A steel conduit, 32 mm outside with a 2 mm wall, brings cables along a robot's forearm to the wrist, and at its first clamp it has to be built up to that clamp's 34 mm bore. Measured along the conduit from the wrist's bend axis, the clamp is 15 mm wide and centred at 390 mm, the conduit's bend ends at 269 mm and the next clamp begins at 469 mm. The clamp is a slit collar in one piece; it slides on from the conduit's far end after welding, as the near end is bent and carries a welded flange. The piece must stay put on the conduit when the cables tug with about 100 N; 200 a year are wanted.

Conduit and clamp leave only a thin ring between them, so the piece is a length of steel tube, 34 mm outside with a 0.9 mm wall, welded on. Tube is not stocked in that size, and some 20 m a year is too little to have it drawn, so the sleeve is bored and turned from stock tube of 35 x 2 mm. S235 welds to the conduit without preheating; the joint only has to be clean and free of oil. The 32.2 mm bore slides over the 32 mm tube with 0.1 mm a side.

It runs from 320 to 418 mm, 98 mm long. Both ends lie well clear of the clamp, by 62 mm and 20 mm, so the weld beads don't lie under its jaws. On its way there, though, the clamp slides over the bead at 418 mm, so that bead must be dressed down to 34 mm across before coating. Both also stay on the straight part of the conduit and short of the next clamp.

A tug of 100 N is nothing for the welds. The sleeve is coated together with the conduit after welding, so no bare steel is left at the joint.

The part in OpenSCAD (millimetres):

```openscad
// Conduit sleeve, along z. z = 0 is its end at 320 mm from the wrist's bend axis, and z runs away from the wrist.

$fn = 96;

// Conduit sleeve
d = 34;  // diameter
wall = 0.9;
start = 320;  // from
end = 418;  // to

eps = 0.01;

module ring(bore, d, start, end) {
    translate([0, 0, start])
        difference() {
            cylinder(d = d, h = end - start);
            translate([0, 0, -eps])
                cylinder(d = bore, h = end - start + 2 * eps);
        }
}

ring(d - 2 * wall, d, 0, end - start);
```
